Opposite its drive, a robot's upper arm turns on a hollow axle that is fixed in the turret's cheek and lets the wiring through, with at least 100 mm clear inside a 4 mm plastic lining. From the cheek's outer seat inward, the cheek is 7 mm thick with a 126 mm H7 bore and six M4 threads on a 138 mm circle, and a sealed ball bearing in the arm, 120 mm bore and 16 mm wide, lies from 9 to 25 mm. The drive alone locates the arm along the axis, and the cheek's bore may lie 0.05 mm off the drive's centre; braking the base puts up to 2 kN across the bearing, and 150 axles are needed a year.

Two supports on one arm must not fight, so this one gives way in two directions. Its journal is ground to 119.98 mm, on which the inner ring can slide, and its shoulder stops 8 mm inside the seat, 1 mm short of the ring. The pilot is 125.88 mm in a 126 mm bore, so the axle can settle on the drive's centre before its screws are tightened.

I turn it from C45 hollow bar, since most of it is hole. The bore is 112 mm, which leaves 104 mm inside the lining and a 4 mm wall under the journal. Bending is slight: 2 kN x 10 mm on that ring is under 1 MPa.

A 148 x 4 mm flange takes the six M4 screws. Two more M4 threads in it push the axle out again, as there is nothing to pull on.

CAD program (FreeCAD, mm):

```python
"""Stub axle of J2, the upper arm's joint on the turret; z = 0 is the cheek's outer seat, and inward is -z."""

import math
import FreeCAD as App
import Part
from FreeCAD import Vector

JOINT_GAP = 2  # between a hub and the cheeks beside it
LEAD = 0.5
SLIP = 0.02
CLEAR = {3: 3.4, 4: 4.5, 5: 5.5, 6: 6.6, 8: 9, 10: 11, 12: 13.5}


def polar(r, degrees, x=0, y=0):
    return x + r * math.cos(math.radians(degrees)), y + r * math.sin(math.radians(degrees))


def ring(d, count):
    return tuple(polar(d / 2, (k + 0.5) * 360 / count) for k in range(count))


def half_section(outside, inside):
    """A turned piece's half section from its two contours, each (diameter, z) from the top down."""
    points = [Vector(d / 2, 0, z) for d, z in [*outside, *inside[::-1]]]
    return Part.Face(Part.makePolygon(points + points[:1]))


def drill(points, d, top, depth):
    return [Part.makeCylinder(d / 2, depth, Vector(x, y, top - depth)) for x, y in points]


bearing_bore, bearing_width = 120, 16
SHOULDER, FLOAT = 6, 1  # a bearing's shoulder, on the diameter; end play of the ring that floats
wall, gap = 7, JOINT_GAP  # wall: of the cheek; gap: to the hub
bore, od, flange = 112, 148, 4
holes, screw = ring(138, 6), 4
STUB_PLAY = 0.12  # lets a stub axle find the reducer's axis before it is tightened
STUB_CHAMFER = 1.5

pilot, journal, shoulder = bearing_bore + SHOULDER - STUB_PLAY, bearing_bore - SLIP, FLOAT - wall - gap
end = shoulder - FLOAT - bearing_width
outside = [
    (od, flange),
    (od, 0),
    (pilot, 0),
    (pilot, shoulder + LEAD),
    (pilot - 2 * LEAD, shoulder),
    (journal, shoulder),
    (journal, end + LEAD),
    (journal - 2 * LEAD, end),
]
inside = [
    (bore + 2 * STUB_CHAMFER, flange),
    (bore, flange - STUB_CHAMFER),
    (bore, end + STUB_CHAMFER),
    (bore + 2 * STUB_CHAMFER, end),
]

jacking_spots = [polar(math.hypot(*holes[0]), angle) for angle in (60, 240)]

screw_holes = drill(holes, CLEAR[screw], flange, flange + 0.5)
jacking_threads = drill(jacking_spots, screw, flange, flange + 1.5)

piece = half_section(outside, inside).revolve(Vector(0, 0, 0), Vector(0, 0, 1), 360)
result = piece.cut(screw_holes + jacking_threads)
Part.show(result)
```
